This part mounts a small gearmotor in a bracket and carries its output shaft; the datum is the face that rests on the bracket. The bracket is 4 to 6 mm thick, with an 18 H7 hole, an M16x1 nut and a hole for a 3 x 10 mm dowel 14 mm from the axis, which stands 4 mm proud. Behind the datum, the gear housing has a 34 mm recess whose floor is at 15 mm and whose rim, at 0.5 mm, must not touch the bracket. Four M2.5 x 40 screws on a 29.3 mm circle, with 4.5 mm heads, end 46 mm behind. A ball bearing, 22 mm outside and 7 mm wide, lies from 15 to 8 mm behind; a flanged bush, 11 mm outside, lies from 1.5 to 13.5 mm ahead, and its flange stops on the nose at 12 mm. A jam puts 255 N sideways on the shaft, 26 mm ahead, and 1.2 Nm on the body. 1,000 a year.

Steel suits the fine thread that the nut is tightened on. Bar is turned so that bearing seat, bush bore and register share one axis.

The body is 33.95 mm across and 15 mm long, so it stands 0.5 mm proud of the housing and the bracket bears on it alone. A register of 18 f7, 3 mm long, centres it. Then come a 2 mm thread relief and 7 mm of M16x1. The relief leaves a 1.75 mm wall round the 11 mm bore.

The bearing seat is 22.01 mm, so the outer ring slides. A 19 mm step, 1 mm deep, keeps the inner ring free. In a jam the bush takes 255 x 37.5 / 19 = 503 N.

Milled notches 5 mm wide and 6 mm deep sink the screw heads below the face. The dowel is pressed 6 mm into a reamed hole and holds 1.2 / 0.014 = 86 N.

The part in FreeCAD (millimetres):

```python
"""Output flange. z = 0 is its rear end, and z points ahead; the face on the bracket is at z = 15."""

import FreeCAD as App
import Part
from FreeCAD import Vector

SLIP = 0.05
TIGHT = 0.02                                    # the locating pin, in its reamed hole
H7 = 0.01
F7 = 0.025                                      # off the nose's register
EDGE = 0.3
M25_CLEAR = 2.7
B627 = (7, 22, 7, 11.8)
SHOULDER = 3                                    # a seat's lip is this much narrower
PIN_D = 3
RECESS_D = 34
OUT_FLANGE_L = 15                               # stands proud, so that the bracket bears on it alone
TIES = 4
TIE_PCD = 29.3
TIE_TURNS = [(n + 0.5) * 360 / TIES for n in range(TIES)]
NOTCH_W, NOTCH_L = 5, 6                         # for the screw heads
NOSE_D = 16
NOSE_L = 12
REGISTER_D, REGISTER_L = 18, 3                  # f7: centres the nose in the bracket's H7 hole
DOWEL_R, DOWEL_IN = 14, 6                       # the locating pin enters the bracket, against the torque of drive and nut
DOWEL_CORE, DOWEL_DRILL = 2.8, 7
RELIEF_D, RELIEF_W, NOSE_CHAMFER = 14.5, 2, 0.7
RING_ROOM = 1                                   # ahead of the ball bearing's inner ring
BUSH_D = 11
UP = Vector(0, 0, 1)


def bore(d, start, end, x):
    """An upright cylinder at x, to cut away."""
    return Part.makeCylinder(d / 2, end - start, Vector(x, 0, start))


def notch():
    """A screw head's notch, round inside and open outward."""
    x, r, z = TIE_PCD / 2, NOTCH_W / 2, OUT_FLANGE_L - NOTCH_L
    a, b = Vector(x, r, z), Vector(x, -r, z)
    c, d = Vector(x + NOTCH_W, -r, z), Vector(x + NOTCH_W, r, z)
    edges = [Part.Arc(a, Vector(x - r, 0, z), b).toShape(),
             Part.makeLine(b, c), Part.makeLine(c, d), Part.makeLine(d, a)]
    return Part.Face(Part.Wire(edges)).extrude(Vector(0, 0, NOTCH_L))


outside, length = RECESS_D - SLIP, OUT_FLANGE_L + NOSE_L
register, step = REGISTER_D - F7, OUT_FLANGE_L + REGISTER_L
seat, lip = B627[1] + H7, B627[1] - SHOULDER

# Half section, as (radius, z)
section = [
    (seat / 2 + EDGE, 0),
    (outside / 2 - EDGE, 0),
    (outside / 2, EDGE),
    (outside / 2, OUT_FLANGE_L - EDGE),
    (outside / 2 - EDGE, OUT_FLANGE_L),
    (register / 2, OUT_FLANGE_L),
    (register / 2, step - EDGE),
    (register / 2 - EDGE, step),
    (RELIEF_D / 2, step),
    (RELIEF_D / 2, step + RELIEF_W),
    (NOSE_D / 2, step + RELIEF_W),
    (NOSE_D / 2, length - NOSE_CHAMFER),
    (NOSE_D / 2 - NOSE_CHAMFER, length),
    (BUSH_D / 2 + EDGE, length),
    (BUSH_D / 2, length - EDGE),
    (BUSH_D / 2, B627[2] + RING_ROOM),
    (lip / 2, B627[2] + RING_ROOM),
    (lip / 2, B627[2]),
    (seat / 2, B627[2]),
    (seat / 2, EDGE),
]
points = [Vector(r, 0, z) for r, z in section]
body = Part.Face(Part.makePolygon(points + points[:1])).revolve(Vector(0, 0, 0), UP, 360)

cuts = [
    bore(DOWEL_CORE, OUT_FLANGE_L - DOWEL_DRILL, OUT_FLANGE_L, DOWEL_R),
    bore(PIN_D - TIGHT, OUT_FLANGE_L - DOWEL_IN, OUT_FLANGE_L, DOWEL_R),
]
for turn in TIE_TURNS:
    for tool in (bore(M25_CLEAR, 0, OUT_FLANGE_L, TIE_PCD / 2), notch()):
        cuts.append(tool.rotated(Vector(0, 0, 0), UP, turn))

result = body.cut(cuts)
Part.show(result)
```
